- The eye end of a small sighting telescope: it holds a crosshair glass and an eye lens in line with the objective.
- Datum: the rear face of the sighting telescope's body, 52 mm across, with a female thread M48 × 1, 8 mm deep.
- The crosshairs, on the rear face of a glass 19 mm across and 1.5 mm thick, must lie 25 mm behind the datum, in the objective's focal plane. The focal length is 185 mm.
- The eye lens, 19 mm across and 13 mm thick with a 2.5 mm dome to the rear, starts 39 mm behind the datum.
- At least 4° of sky must show, with a sharp edge.
- Outdoor use in dew, with no glare inside.
- 3,000 a year.

Both glasses must share the thread's axis and sit at set depths, so the tail is turned from aluminium 6061 and black anodised.

A land 14 mm long, from 25 to 39 mm behind the datum, spaces the two glasses: the crosshair glass seats on its front and the eye lens on its rear. Its 17.5 mm bore is also the edge of the view, 17.5/185 rad = 5.4°. That leaves a ledge 0.8 mm wide for each glass, which is glued into a 19.1 mm bore.

The tube round them is 22 mm outside, with a wall of 1.45 mm. It ends 55 mm behind the datum, half a millimetre past the lens's dome, and so protects it.

At the front a flange as wide as the body closes its end and seats on its face. The M48 thread ahead of it is 4 mm long, with a 2 mm relief so that the flange can seat fully.

CAD program (OpenSCAD, mm):

```openscad
// Finder tail. The origin is on its axis at the sighting telescope's mouth, 185 mm ahead of the datum; z points forward, so the datum is at z = -185.

$fn = 96;

FINDER_R = 26;
BODY_END = -185;
FINDER_L = 240;
EYE_LENS_D = 19;
FINDER_STOP = 17.5;  // the stop between reticle and eye lens passes a field of 5 degrees

EYE_LENS_SEAT = 16 - FINDER_L;
RETICLE_SEAT = EYE_LENS_SEAT + 14;  // in the focal plane of both lenses
TAIL_BORE = EYE_LENS_D / 2 + 0.05;
FINDER_TAIL = [
    [TAIL_BORE, -FINDER_L],
    [10.3, -FINDER_L],
    [11, 0.7 - FINDER_L],
    [11, BODY_END - 7],
    [24, BODY_END - 7],
    [FINDER_R, BODY_END - 5],
    [FINDER_R, BODY_END],
    [23.2, BODY_END],
    [23.2, BODY_END + 2],
    [24, BODY_END + 2],
    [24, BODY_END + 5.5],
    [23.5, BODY_END + 6],
    [20, BODY_END + 6],
    [20, BODY_END - 3],
    [TAIL_BORE, BODY_END - 3],
    [TAIL_BORE, RETICLE_SEAT],
    [FINDER_STOP / 2, RETICLE_SEAT],
    [FINDER_STOP / 2, EYE_LENS_SEAT],
    [TAIL_BORE, EYE_LENS_SEAT]
];

rotate_extrude()
    polygon(FINDER_TAIL);
```
